Two of these bars, one on each side of the lifting arm, keep a floor jack's saddle level: 200,000 a year. Each joins a fixed 10 mm stud on the frame to a 10 mm pin on the saddle bracket, 175 mm away centre to centre, and turns on both.

With the car's weight off centre, each bar is pushed or pulled with up to 4.6 kN. If play leaves one side idle, the other sees 9.1 kN.

Sideways there are 10 mm between the saddle bracket and the frame's reinforcement. The arm's 30 mm hub crosses that space. With the arm fully up, the hub's centre lies 22 mm along the bar from the stud and 21.5 mm off its centreline. Expect damp and grit.

Push settles the thickness. A 175 mm strip, 18.5 mm wide and pinned at both ends, buckles sideways at about 6.7 kN if it is 4 mm thick and at 13 kN if it is 5 mm. The link is therefore 5 mm, and one can carry the whole 9.1 kN.

It is blanked from S355, tumbled to take off the burrs, and powder coated. The 10.2 mm holes turn freely on the pins. Beside a hole, 8.3 x 5 mm of steel remains, so 4.6 kN gives 110 MPa.

A straight bar would foul the hub by 2.75 mm when the arm is up. A round waist of 15.8 mm radius clears it by 0.8 mm and still leaves a neck about 11.5 mm wide, more than the steel beside the holes. The waist is cut into both edges, so the link can go in with either edge up. Its waisted end must go on the frame's stud; turned end for end, the link would foul the hub as a straight bar does.

The part in OpenSCAD (millimetres):

```openscad
// Link.

$fn = 96;

PUNCHED = 0.2;
ARM = 175;
HIGH = 78;
HUB_D = 30;
LINK_AT = [16.5, -26];
LINK_W = 18.5;
LINK_T = 5;
LINK_PIN = 10;
LINK_OFFSET = norm(LINK_AT);

function polar(start, length, angle) = start + length * [cos(angle), sin(angle)];

function heading(a, b) = atan2(b[1] - a[1], b[0] - a[0]);

module link() {
    linear_extrude(LINK_T)
        difference() {
            hull()
                for (x = [0, ARM])
                    translate([x, 0])
                        circle(d = LINK_W);

            for (x = [0, ARM])
                translate([x, 0])
                    circle(d = LINK_PIN + PUNCHED);

            // a waist that clears the raised arm's hub
            for (s = [-1, 1])
                translate(polar([0, 0], LINK_OFFSET, s * (heading(LINK_AT, [0, 0]) - HIGH)))
                    circle(r = HUB_D / 2 + 0.8);
        }
}

link();
```
